A benchtop centrifuge spins capped 1.5 and 2 mL tubes at 12,700 rpm. Design the body that holds them. Heights are from the shoulder of its steel hub.

- Hold at least 40 tubes, each with at least 13,000 x g at its tip. Tubes are 10.8 mm across and 39 to 40.6 mm long, including a 13 x 1.2 mm rim.
- The hub has a 34 mm shoulder, a seat of 28.061 to 28.070 mm diameter below it, and a retaining ring 7 mm below the shoulder. The body must not slip on the seat at speed.
- A cover's rubber lip, 165 mm across, needs a ledge at +31 mm and backing against spin.
- The body lifts out through a 220 mm opening. The chamber floor is at -38 mm.
- With hub and cover it weighs at most 2.5 kg.
- It is wiped with 70% ethanol and autoclaved at 121 °C.
- Output: 4,000 a year.

The tube tip nearest the axis decides the force. I set 48 bores at 45 degrees in two staggered rows of 24, with mouths at radii of 70.5 and 58.5 mm. An inner tip runs at 58.5 + 37.6 x sin 45 = 85 mm, which gives 1.118 x 10⁻⁵ x 8.5 x 12,700² = 15,300 x g.

Steel is 2.8 times as dense and would far exceed 2.5 kg, so the body is forged 7075-T6, turned all over, drilled and hard anodised. The underside is hollowed parallel to the inner bores, leaving 2.6 mm of wall. Above the outer row 4 mm remains.

Each bore is 11 mm wide and 38 mm deep plus the drill point, so even the longest tube hangs by its rim.

The hub bore is 28.000 to 28.015 mm, a shrink fit of 0.046 to 0.070 mm. Spin opens it by an estimated 0.036 mm, still to be tested, so some grip remains. A raised rim around the ledge backs the cover's lip.

CAD program (build123d, mm):

```python
"""Rotor. The shoulder of the hub, from which the brief takes its heights, rests at z = 160."""

from build123d import *

PLACES, ROWS, TILT, SEAT_Z = 24, (70.5, 58.5), 45, 112  # the seat cone rises from SEAT_Z on the axis
BORE_D = 11
BORE_L = 38
LEAD_IN = 0.5
RIM_R = 85
RIM_Z = 196
RIM_CHAMFER = 0.5
WEB_TOP = 160
WEB_Z = 153
ROTOR_UNDER = [(80, 137.5), (64.5, WEB_Z), (14, WEB_Z)]
ROTOR_OUTSIDE = [(88, 137.5), (105.5, 155), (105.5, 161), (RIM_R, 181.5), (RIM_R, RIM_Z - RIM_CHAMFER), (RIM_R - RIM_CHAMFER, RIM_Z)]
LEDGE_R, LEDGE_Z = 82.5, 191  # seat of the lid's seal, which the rim backs at speed
ROTOR_INSIDE = [(LEDGE_R + RIM_CHAMFER, RIM_Z), (LEDGE_R, RIM_Z - RIM_CHAMFER), (LEDGE_R, LEDGE_Z), (LEDGE_Z - SEAT_Z, LEDGE_Z),
                (WEB_TOP - SEAT_Z, WEB_TOP), (14.5, WEB_TOP), (14, WEB_TOP - 0.5)]
CUT = Mode.SUBTRACT


def outline(points):
    """A closed sketch through (x, y) or (x, y, corner radius)."""
    with BuildSketch() as sketch:
        Polygon(*[p[:2] for p in points], align=None)
        for x, y, radius in (p for p in points if len(p) == 3):
            fillet(sketch.vertices().sort_by_distance((x, y, 0))[0], radius)
    return sketch.face()


def revolved(points, mode=Mode.ADD, at=Location()):
    add(at * Solid.revolve(Plane.XZ * outline(points), 360, Axis.Z), mode=mode)


def make_round(profile):
    with BuildPart() as part:
        revolved(profile)
    return part.part


SEATS = [Rot(0, 0, (k + row / 2) * 360 / PLACES) * Pos(r, 0, r + SEAT_Z) * Rot(0, -TILT, 0) for row, r in enumerate(ROWS) for k in range(PLACES)]

# The forging goes out to be solution-treated, quenched and aged to T6 before it is turned
bore = make_round([(0, -BORE_L - 0.3 * BORE_D), (BORE_D / 2, -BORE_L), (BORE_D / 2, -LEAD_IN), (BORE_D / 2 + 2 * LEAD_IN, LEAD_IN), (0, LEAD_IN)])
with BuildPart() as rotor:
    revolved(ROTOR_UNDER[::-1] + ROTOR_OUTSIDE + ROTOR_INSIDE)
    add([seat * bore for seat in SEATS], mode=CUT)

result = rotor.part
```
